Two stacked battery units exchange data and a wake-up call through small pins. This is the fixed socket for one of them.

- The mating pin is 1.5 mm across and brings its own spring.
- The socket sits in a plastic bore, entered from the top: 2.55 mm wide there, narrowing by 0.5° a side, 15.5 mm deep and open below through a funnel.
- Neighbouring sockets are 4 mm apart one way and 5 mm the other.
- An AWG24 wire is soldered on above the plastic.
- Current is at most 0.05 A at low voltage, so a film of oxide could block the signal.
- The pin must not push it out or draw it down.
- 200,000 a year, in damp outdoor air.

Because the pin carries the spring, this can be a plain tube without slits: a 1.5 mm bore, 7 mm deep, in a barrel of 2.2 mm. A short countersink at the mouth leads the pin in.

The barrel is 14 mm long and ends 1.5 mm inside the plastic, which guides the pin first. At that depth the bore has narrowed to 2.3 mm and still clears it. The top 4.5 mm are knurled to 2.56 mm, up to 0.09 mm more than the bore there. The taper widens upward, the way the pin pushes, and alone would be a poor hold. So the socket is pressed in hot, and the plastic that sets in the knurl resists the push. A collar of 3.2 mm stops the socket from being drawn down, and with neighbours 4 mm away it leaves 0.8 mm between collars. Above it a solid tail, 1.5 mm thick and 4 mm long, takes the soldered wire.

Phosphor bronze resists wear, and its leaded, free-cutting grade turns cleanly at this size; the ordinary grades make long chips. At 0.05 A its resistance does not matter, but oxide does, so the contact is gold plated.

The model, in build123d:

```python
"""Signal contact. A plain socket for the other unit's sprung 1.5 pin, with a solder tail. Its collar sits on the plastic at z = 0."""

import math
from build123d import *

SIGNAL_SOCKET = [(1.1, -14), (1.1, -5), (1.28, -4.5), (1.28, 0), (1.6, 0)]
SIGNAL_TAIL, SIGNAL_BORE = [(1.6, 1), (0.75, 1), (0.75, 5)], (1.5, 7)


def tan(degrees):
    return math.tan(math.radians(degrees))


def outline(plane, corners, inset=0.0):
    """The face within corners (u, v, radius), moved inward by inset."""
    if sum(a[0] * b[1] - a[1] * b[0] for a, b in zip(corners, corners[1:] + corners[:1])) < 0:
        corners = corners[::-1]
    points, turns, edges = [Vector(c[0], c[1]) for c in corners], [], []
    for k, corner in enumerate(corners):
        a, b = (points[k] - points[k - 1]).normalized(), (points[(k + 1) % len(points)] - points[k]).normalized()
        half = math.atan2(a.cross(b).Z, a.dot(b)) / 2
        way, inward = math.copysign(1, half), Vector(-(a + b).Y, (a + b).X).normalized()
        tip = points[k] + inward * (inset / math.cos(half))
        r = max(corner[2] - way * inset, 0.3) if any(corner[2:]) else 0
        reach = r * abs(math.tan(half))
        turns.append((tip - a * reach, tip + inward * (way * r * (1 / math.cos(half) - 1)), tip + b * reach, r))
    for k, (start, middle, end, r) in enumerate(turns):
        if (start - turns[k - 1][2]).length > 1e-6:
            edges.append(Edge.make_line(turns[k - 1][2], start))
        if r:
            edges.append(Edge.make_three_point_arc(start, middle, end))
    return plane * Face(Wire(edges))


def turned(profile, mode=Mode.ADD):
    """Revolves (radius, z, corner radius) about z."""
    revolve(outline(Plane.XZ, profile), Axis.Z, mode=mode)


def socket_contact(socket, tail, d, depth):
    """Drilled from its mouth, which has a lead-in of a tenth of the bore."""
    tip = socket[0][1]
    turned([(0, tip + depth + d / 2 * tan(20)), (d / 2, tip + depth), (d / 2, tip + d / 10), (0.6 * d, tip), *socket, *tail, (0, tail[-1][1])])


with BuildPart() as contact:
    socket_contact(SIGNAL_SOCKET, SIGNAL_TAIL, *SIGNAL_BORE)

result = contact.part
```
